In a spectrophotometer, a hinged arm comes down on this stop, which sets the height of the optical face above a liquid drop. 3,000 a year.
- Plate: a 6.05 mm bore holds a 6 mm magnet, whose top lies 1 mm below the plate's surface. The stop closes the bore and keeps spills out.
- Arm: lands flat on the stop 1.5 mm above the plate. A second magnet in the arm pulls on the first through the stop.
- The stop is 51 mm from the hinge and the drop 89 mm, so any dirt on the stop counts 89/51 = 1.75 times at the drop.
- Room: a housing stands 5.5 mm from the stop's axis.
- Load: a hand may press the arm down with 20 N, 64 mm from the hinge.
- Water, ethanol and dilute bleach, with frequent wiping.

Dirt is the main enemy here, since 0.01 mm on the stop becomes 0.017 mm at the drop. The arm therefore lands on a flat only 2 mm across. Around it the top falls away by 0.3 mm to the rim, so dirt has little flat to rest on and wipes off easily.

A hand on the arm gives 20 x 64/51 = 25 N at the stop. On the small flat that is 25/3.14 = 8 MPa, which is little for steel.

I turn it from 316 stainless. It withstands dilute bleach, and it is practically non-magnetic, so the magnets pull through it.

A 6 mm stud, 1 mm long, fills the bore above the magnet and centres the stop. The 10 mm head covers the bore's edge by 2 mm all round, which gives the adhesive a sealing face. It clears the housing by 0.5 mm.

The part in OpenSCAD (millimetres):

```openscad
// Arm stop.

$fn = 96;

STOP_D = 10;
STOP_H = 1.5;
STOP_LAND = 2;
STOP_FALL = 0.3;
MAGNET_D = 6;
MAGNET_SINK = 1;

// Its top falls away from a small land, on which no dirt stays
r = MAGNET_D / 2;
head = STOP_D / 2;

rotate_extrude()
    polygon([
        [0, -MAGNET_SINK],
        [r, -MAGNET_SINK],
        [r, 0],
        [head, 0],
        [head, STOP_H - STOP_FALL],
        [STOP_LAND / 2, STOP_H],
        [0, STOP_H]
    ]);
```
